- Needed: the rod of a hydraulic cylinder that balances a robot's arm, 100 a year.
- Datum: the piston's front face, on the oil side.
- Piston: 28 mm long. Its M24 x 2 thread ends 4 mm short of the front face, where the bore opens to 24.2 mm.
- Gland: guides and seals on a rod of 36 mm.
- Rod end: bought, with an M24 x 2 thread 39 mm deep. Its face lies 389.5 mm ahead of the datum.
- Oil at up to 260 bar stands in front of the piston, air behind it. None may pass along the piston's thread.
- Load: pull only, 23 kN with the arm upright and up to 35 kN as it leans; travel 257 mm with each large move, day and night, in workshop air.

Because the rod only ever pulls, buckling doesn't count and the weakest section decides. That is the 21 mm relief behind each thread: 35 kN over 346 mm² is 102 N/mm². In 42CrMo4 that leaves a wide margin for a steady pull. For a pull that changes with each move, the notches count: from 23 to 35 kN is ±6 kN, or ±16 N/mm² over the thread's 384 mm², and such a thread bears about ±40. That holds only if the reliefs are no sharper a notch than the thread. Sharp inner corners would be worse, so each has a radius of 0.5 mm, against some 0.3 mm at the thread's root. It ends at 22 mm across, and so clears the piston's bore and the countersunk mouth of the rod end's thread.

Both ends are turned down from 36 to M24 x 2, so each mating piece is pulled up against a square shoulder and the thread stays preloaded. To tighten them, the rod must be held, and round chrome offers a spanner nothing. So it has two flats, 30 mm across and 15 mm long, from 370 to 385 mm ahead of the datum. That stretch never enters the gland at work; the flats' edges are rounded by hand, because the gland's lips pass over them once, at assembly.

The reliefs are 4 mm wide and let the threading tool run out. The one at the piston has a second job. An O-ring of 21 x 2 lies in it, under the piston's 24.2 mm bore. The gap is 1.6 mm, so the ring is squeezed by a fifth and shuts the thread.

The running length is ground and hard-chromed, for the seal's life and against rust. Chamfers of 1.5 mm at its ends lead the gland's lips on.

The part in build123d (millimetres):

```python
"""Piston rod, along Z toward the rod end. The piston's front face, the brief's datum, lies at z = 108."""

import math
from typing import NamedTuple
from build123d import *

class Seat(NamedTuple):
    """A round milled recess or face, cut from the side `way`, from `top` down to `floor`."""
    name: str
    way: str
    floor: float
    top: float
    d: float
    at: tuple = (0, 0)
    island: float = 0  # a spigot that stays standing
    fit: bool = False  # the wall is finished to H7 (a spigot to h7), and has a lead-in at `top`


class Flat(NamedTuple):
    """A milled face or pocket with round corners."""
    name: str
    way: str
    floor: float
    top: float
    size: tuple
    at: tuple = (0, 0)
    r: float = 11
    turn: float = 0


def circle(d, angles, at=(0, 0)):
    """Spots on a circle."""
    return [(at[0] + d / 2 * math.cos(math.radians(a)), at[1] + d / 2 * math.sin(math.radians(a))) for a in angles]


def grid(u, v, at=(0, 0)):
    return [(at[0] + a * u, at[1] + b * v) for a, b in ((1, 1), (-1, 1), (-1, -1), (1, -1))]


SHOULDER = (350, 675)  # axis 2: out from axis 1, above the floor
PITCH = {3: 0.5, 4: 0.7, 5: 0.8, 6: 1, 8: 1.25, 10: 1.5, 12: 1.75, 16: 2}
POINT = 118  # of a twist drill
LEAD, SEAT_LEAD = 0.5, 0.8  # lead-in chamfers on turned pieces and milled seats
PIVOT = (-444, 631)
EYE_AT = (-215, 20)
ROD_D = 36
ROD_THREAD = 24
PISTON = (80, 108)
ROD_END = (85, 36)
BALANCE_LENGTH = math.hypot(SHOULDER[0] + EYE_AT[0] - PIVOT[0], SHOULDER[1] + EYE_AT[1] - PIVOT[1])
AXES = {"X": ((1, 0, 0), (0, 1, 0), (0, 0, 1)), "Y": ((0, 1, 0), (1, 0, 0), (0, 0, 1)), "Z": ((0, 0, 1), (1, 0, 0), (0, 1, 0))}
CUT = Mode.SUBTRACT


def sign(way):
    return -1 if way[0] == "-" else 1


def point(way, level, spot=(0, 0)):
    """The point at `level` along an axis. Spots are (y, z) on X, (x, z) on Y and (x, y) on Z."""
    n, u, v = map(Vector, AXES[way[-1]])
    return n * level + u * spot[0] + v * spot[1]


def cornered(points):
    """A closed outline as (start, middle of the arc or None, end). A corner's third number is its radius, or its chamfer if negative."""
    turns = []
    for k, (u, v, *size) in enumerate(points):
        here, size = Vector(u, v), size[0] if size else 0
        back, on = ((Vector(*points[i % len(points)][:2]) - here).normalized() for i in (k - 1, k + 1))
        half = math.radians(back.get_angle(on)) / 2
        run = size / math.tan(half) if size > 0 else -size
        middle = here + (back + on).normalized() * (size / math.sin(half) - size) if size > 0 else None
        turns.append((here + back * run, middle, here + on * run))
    return joined(turns)


def joined(turns):
    path = [step for turn, after in zip(turns, turns[1:] + turns[:1]) for step in (turn, (turn[2], None, after[0]))]
    return [step for step in path if (step[0] - step[2]).length > 1e-6]


def wire(path, to):
    return Wire([Edge.make_line(to(a), to(b)) if m is None else Edge.make_three_point_arc(to(a), to(m), to(b)) for a, m, b in path])


def sketch(path, way="Z", level=0.0):
    return Face(wire(path, lambda p: point(way, level, (p.X, p.Y))))


def spun(points, way="Z", at=(0, 0)):
    """The solid of a (radius, level) profile."""
    face = Face(wire(cornered(points), lambda p: point(way, p.Y, (at[0] - p.X * 0.6, at[1] - p.X * 0.8))))
    return Solid.revolve(face, 360, Axis(point(way, 0, at), AXES[way[-1]][0]))


def spin(points, way="Z", at=(0, 0), mode=Mode.ADD):
    add(spun(points, way, at), mode=mode, clean=False)


def stepped(outside, inside=(), lead=LEAD):
    """The profile of a turned piece from its (diameter, from, to) steps, with a lead-in on each free edge."""
    inside = inside or [(0, outside[0][1], outside[-1][2])]
    points = [(d / 2, z) for d, *ends in outside for z in ends] + [(d / 2, z) for d, *ends in inside[::-1] for z in ends[::-1]]
    out = []
    for k, (r, z) in enumerate(points):
        a, b = Vector(r, z) - Vector(*points[k - 1]), Vector(*points[(k + 1) % len(points)]) - Vector(r, z)
        out.append((r, z, -lead if r and a.cross(b).Z > 0 and min(a.length, b.length) > 1.5 * lead else 0))
    return out


def pitch_of(holes):
    return holes.pitch or PITCH[holes.d]


def drilled(holes):
    """Diameter and full depth of the drill that goes first."""
    if holes.kind == "tap":
        return round(round((holes.d - pitch_of(holes)) * 20) / 20, 2), holes.depth + 2 * pitch_of(holes)
    return (holes.d - 0.3, holes.depth + 0.5) if holes.kind == "ream" else (holes.d, holes.depth)


def flat_outline(cut, by=0.0):
    """The outline of a Flat, moved inward."""
    w, h = (size / 2 - by for size in cut.size)
    return cornered([(*circle(2 * math.hypot(w, h), [math.degrees(math.atan2(v, u)) + cut.turn], cut.at)[0], max(cut.r - by, 0)) for u, v in grid(w, h)])


def cutter(cut):
    """What one machined feature takes away."""
    s = sign(cut.way)
    if isinstance(cut, Flat):
        return [Solid.extrude(sketch(flat_outline(cut), cut.way, cut.floor), point(cut.way, cut.top - cut.floor))]
    if isinstance(cut, Seat):
        r, inner, below = cut.d / 2, cut.island / 2, cut.top - s * SEAT_LEAD
        wall = [(r, below), (r + SEAT_LEAD, cut.top)] if cut.fit and not inner else [(r, cut.top)]
        spigot = [(inner - SEAT_LEAD, cut.top), (inner, below)] if cut.fit and inner else [(inner, cut.top)]
        return [spun([(inner, cut.floor), (r, cut.floor), *wall, *spigot], cut.way, cut.at)]
    d, deep = drilled(cut)
    tip = 0 if cut.kind == "flat" else d / 2 / math.tan(math.radians(POINT / 2))
    profile = [(0, 0), (cut.d / 2, 0), (cut.d / 2, cut.depth), *([(d / 2, cut.depth), (d / 2, deep)] if d < cut.d else []), (0, deep + tip)]
    return [spun([(r, cut.top - s * z) for r, z in profile], cut.way, spot) for spot in cut.spots]


def machine(cuts):
    for cut in cuts:
        add(cutter(cut), mode=CUT, clean=False)


def groove(d, start, end, r=0):
    """Its inner corners have the radius r."""
    spin([(d / 2, start, r), (d / 2 + 8, start), (d / 2 + 8, end), (d / 2, end, r)], mode=CUT)


RELIEF, RELIEF_R = (21, 4), 0.5  # the radius keeps its corners a milder notch than the thread
ROD_FLATS = (30, PISTON[1] + 370, PISTON[1] + 385)  # for a spanner: across, from, to; their edges are rounded by hand, for the gland's lips
ROD_SHOULDER = BALANCE_LENGTH - ROD_END[0]
ROD_THREADS = [(PISTON[0], PISTON[1] - RELIEF[1]), (ROD_SHOULDER + ROD_END[1], ROD_SHOULDER + RELIEF[1])]
ROD_PROFILE = stepped([(ROD_THREAD, *PISTON), (ROD_D, PISTON[1], ROD_SHOULDER), (ROD_THREAD, ROD_SHOULDER, ROD_THREADS[1][0])], lead=1.5)
ROD_GROOVES = [(RELIEF[0], PISTON[1] - RELIEF[1], PISTON[1], RELIEF_R), (RELIEF[0], ROD_SHOULDER, ROD_SHOULDER + RELIEF[1], RELIEF_R)]
ROD_CUTS = [Flat("Spanner flat", way, sign(way) * ROD_FLATS[0] / 2, sign(way) * (ROD_D / 2 + 1), (ROD_D, ROD_FLATS[2] - ROD_FLATS[1]), (0, (ROD_FLATS[1] + ROD_FLATS[2]) / 2), 0) for way in ("+X", "-X")]
profile = ROD_PROFILE
grooves = ROD_GROOVES
cuts = ROD_CUTS

with BuildPart() as piece:
    spin(profile)
    for sizes in grooves:
        groove(*sizes)
    machine(cuts)

result = piece.part
```
